On a router's vertical axis, a ball nut must be held to the front of the saddle plate against thrusts of up to 13 kN either way. The screw's axis stands 40 mm ahead of the plate, with a 2 mm fitting shim between; the nut's 50 mm body reaches 74 mm below its flange, the last 14 mm of which must stay bare for a buffer ring, and the flange has flats 62 mm apart, front and back, and six M8 screws on a 65 mm circle, one at each side and four at 45° to those. The flange seats 10 mm above the plate's top edge, the moving ram passes 40 mm ahead of the axis, and its guide blocks leave 92 mm of width; 20 are needed a year.

Thrust on an axis 40 mm from the plate gives 520 N m of tilt, so this is a solid block: C45, 88 mm wide, 70 mm deep and 60 mm high. At 20 a year it is milled from the solid in three set-ups, then blackened.

The height leaves exactly the nut's last 14 mm free below. The front stands 32 mm ahead of the axis, just past the flange's flats and 8 mm short of the ram.

A reamed 50 mm bore, with a 0.5 mm lead-in, centres the nut. Four M8 screws come through the saddle into the back, 10 and 32 mm above the block's lower edge. When the block tilts about that edge, each upper screw takes about 7.4 kN, or 200 MPa on its 36.6 mm². Friction also carries the thrust: class 8.8 screws, at about 17 kN each, would hold only 4 × 17 × 0.15 = 10 kN. These must therefore be class 12.9, tightened to 40 N m; at about 25 kN each they hold 15 kN, on faces free of paint and oil.

The part in OpenSCAD (millimetres):

```openscad
// Nut housing. The screw's axis is x = y = 0, the block's lower face z = 0 and the flange's seat its top; the saddle lies toward +y.

$fn = 96;
eps = 0.01;

SIDES = [-1, 1];  // left, right
PITCH = 1.25;  // M8
DRILL_POINT = 118;
LEAD_IN = 0.5;
RAIL_30_HEIGHT = 45;
RAIL_25_HEIGHT = 40;
SHIM_T = 2;
X_PAD_H = 12;
Z_PAD_H = 40;
BEAM_Y0 = 2160;
SADDLE_T = 25;
SADDLE_BACK = BEAM_Y0 - X_PAD_H - RAIL_30_HEIGHT;
SADDLE_FRONT = SADDLE_BACK - SADDLE_T;
RAM_BACK = SADDLE_FRONT - RAIL_25_HEIGHT - Z_PAD_H;
SCREW_Y = (SADDLE_FRONT + RAM_BACK) / 2;
NUT_D = 50;
NUT_PCD = 65;
NUT_BOLT = 8;
NUT_ANGLES = [0, 45, 135, 180, 225, 315];
NUT_HOUSING_W = 88;
NUT_HOUSING_FRONT = 32;
NUT_HOUSING_H = 60;
NUT_HOUSING_BOLT_X = 33;
NUT_HOUSING_BOLT_ZS = [10, 32];
NUT_HOUSING_BACK = SADDLE_FRONT - SHIM_T - SCREW_Y;

function drill_size(size) = round((size - PITCH) * 10 + 0.01) / 10;

// How deep the drill cuts its full diameter: three pitches past a blind thread.
function drill_depth(depth) = depth + 3 * PITCH;

// A blind tapped hole, down from z = 0.
module blind(size, depth) {
    r = drill_size(size) / 2;
    bottom = drill_depth(depth);
    rotate_extrude()
        polygon([
            [0, eps],
            [size / 2, eps],
            [size / 2, -depth],
            [r, -depth],
            [r, -bottom],
            [0, -bottom - r / tan(DRILL_POINT / 2)]
        ]);
}

// The nut's through bore, with a lead-in at the top.
module nut_bore() {
    r = NUT_D / 2;
    rotate_extrude()
        polygon([
            [0, -eps],
            [r, -eps],
            [r, NUT_HOUSING_H - LEAD_IN],
            [r + LEAD_IN + eps, NUT_HOUSING_H + eps],
            [0, NUT_HOUSING_H + eps]
        ]);
}

module housing() {
    difference() {
        translate([-NUT_HOUSING_W / 2, -NUT_HOUSING_FRONT, 0])
            cube([NUT_HOUSING_W, NUT_HOUSING_BACK + NUT_HOUSING_FRONT, NUT_HOUSING_H]);

        nut_bore();

        for (a = NUT_ANGLES)
            translate([NUT_PCD / 2 * cos(a), NUT_PCD / 2 * sin(a), NUT_HOUSING_H])
                blind(NUT_BOLT, 16);

        for (s = SIDES, z = NUT_HOUSING_BOLT_ZS)
            translate([s * NUT_HOUSING_BOLT_X, NUT_HOUSING_BACK, z])
                rotate([-90, 0, 0])
                    blind(NUT_BOLT, 17);
    }
}

housing();
```
